- Ends a drone's landing leg: it grips the ground, softens the touch and closes the tube.
- Leg end: eight-sided tube, 27.5 mm across, wall 2.5 mm, inside corner radius 1.25 mm. It is cut level, 25 mm above the ground. From there up it widens, inside and out, by 1 mm in 52 mm.
- The leg leans 19.1° from upright, in the plane of one pair of its flats.
- The foot must stand flat on the ground with the leg at that angle.
- Worst landing: 420 N up with 210 N sideways.
- Wet concrete, grit, sun, −20 to 55 °C.
- One shape for all four legs, 400 a year.

Sun, wet and cold point to EPDM, moulded in one piece.

Both the sole and the face against the leg are cut level, 25 mm apart, while the body between them follows the 19.1° lean. The whole sole touches at once: about 700 mm² under 420 N, or 0.6 MPa, which the rubber takes softly.

The body is eight-sided like the leg, and widens from 28 mm toward 29 mm at the top. It stands a little proud of the tube all round, so the tube's edge is covered.

A plug 22.3 mm across rises into the leg, about 15 mm deep on the axis, with the same 1.25 mm corners. The gap for glue is 0.1 mm a side at the tube's mouth and, as the tube widens, 0.26 mm at the plug's top, so the glue must be one that fills that much. The flats stop it turning, so the sole stays level. A 14 mm bore hollows the plug to a wall of about 4 mm, which lets it give as it is pushed in. Below the bore the rubber is solid, 10 mm thick on the axis.

The model, in FreeCAD:

```python
"""Foot."""

import math
import FreeCAD as App
import Part
from FreeCAD import Vector

LEG_LEAN, LEG_RAKE = 16, 11  # outward, and fore or aft
LEG_TILT = math.degrees(math.atan(math.hypot(math.tan(math.radians(LEG_LEAN)), math.tan(math.radians(LEG_RAKE)))))
LEG_LENGTH, LEG_TOP_W, LEG_LOW_W, LEG_WALL = 260, 32, 27, 2.5
LEG_CORNER = LEG_WALL / 2  # inside the leg, and on the plug that fits it
FOOT_H, FOOT_TOP_W, FOOT_LOW_W = 25, 29.5, 28
FOOT_PLUG_Z, FOOT_HOLLOW_D, FOOT_HOLLOW_Z = 42, 14, 10


def eight_sides(across, z):
    a = across / 2
    b = a - across * (1 - math.sqrt(0.5))
    corners = [(b, -a), (a, -b), (a, b), (b, a), (-b, a), (-a, b), (-a, -b), (-b, -a)]
    return Part.makePolygon([Vector(x, y, z) for x, y in corners + corners[:1]])


def leg_width(z):
    return LEG_LOW_W + (LEG_TOP_W - LEG_LOW_W) * z / LEG_LENGTH


foot = Part.makeLoft([eight_sides(FOOT_LOW_W, -10), eight_sides(FOOT_TOP_W, FOOT_H + 10)], True)

# top and bottom are parallel to the floor, in the leg's own coordinates
level = Part.makeBox(80, 80, FOOT_H, Vector(-40, -40, 0))
level.rotate(Vector(0, 0, 0), Vector(0, 1, 0), LEG_TILT)
foot = foot.common(level)

plug = Part.Face(eight_sides(leg_width(FOOT_H) - 2 * LEG_WALL - 0.2, FOOT_HOLLOW_Z))
plug = plug.extrude(Vector(0, 0, FOOT_PLUG_Z - FOOT_HOLLOW_Z))
plug = plug.makeFillet(LEG_CORNER, [e for e in plug.Edges if e.BoundBox.ZLength > 1])
foot = foot.fuse(plug)

foot = foot.cut(Part.makeCylinder(FOOT_HOLLOW_D / 2, FOOT_PLUG_Z, Vector(0, 0, FOOT_HOLLOW_Z)))

result = foot
Part.show(result)
```
